In a robot's forearm drive, a gear wheel is screwed to the end of a hollow spindle. Drawing the two together clamps a pair of ball bearings between their shoulders. Castings and bearings vary, so something between the end faces must set how far they close.

- The gap is nominally 0.5 mm and differs from robot to robot.
- Spindle end: outside 70 mm, pocket 40 mm, both edges chamfered 0.5 mm.
- Wheel nose: outside 70 mm, bore 30 mm.
- A bearing ring with a 70 mm bore surrounds the joint.
- Eight M6 screws on a 54 mm circle pass through, each pulling about 10 kN.
- A 20 mm shaft turns in the middle; grease all round.
- One per robot, 400 robots a year.

Thickness is the whole function, so I cut the part from rolled stainless shim stock. It comes flat, in fine steps, and does not rust in the store. The fitter measures the gap and picks the sheet; 0.5 mm is the nominal. A thinner shim lets the wheel come closer and takes more end play out of the bearings.

The outside is 68 mm. That leaves 1 mm all round inside the bearing ring, so the shim cannot catch there as the joint closes. The bore is 38 mm, well clear of the turning shaft.

Eight 6.6 mm holes let the screws through, with 3.7 mm of metal left outside them. The screws' 80 kN spreads over about 2,000 mm², or 40 MPa, so the shim does not yield and the setting stays. The outline is plain and laser-cut. The laser leaves a burr at the rim and round the holes, which would hold the faces apart and upset the setting, so both sides are deburred flat before the shim is measured and fitted.

The part in FreeCAD (millimetres):

```python
"""Spindle shim. Its thickness is chosen at assembly, to take the end play out of the spindle's bearings."""

import math
import FreeCAD as App
import Part
from FreeCAD import Vector

CLEARANCE = {3: 3.4, 4: 4.5, 5: 5.5, 6: 6.6, 8: 9, 10: 11, 16: 18}
SHIM = 0.5


def polar(radius, angle):
    return radius * math.cos(math.radians(angle)), radius * math.sin(math.radians(angle))


def circle_of(count, diameter):
    return [polar(diameter / 2, 360 * k / count) for k in range(count)]


def rod(diameter, start, end, at=(0, 0)):
    return Part.makeCylinder(diameter / 2, end - start, Vector(start, *at), Vector(1, 0, 0))


WHEEL_4_FACE = 186
WHEEL_4_END = WHEEL_4_FACE - SHIM

shim = rod(68, WHEEL_4_END, WHEEL_4_FACE)
bore = rod(38, WHEEL_4_END - 1, WHEEL_4_FACE + 1)
holes = [rod(CLEARANCE[6], WHEEL_4_END - 1, WHEEL_4_FACE + 1, p) for p in circle_of(8, 54)]

result = shim.cut([bore] + holes)
Part.show(result)
```
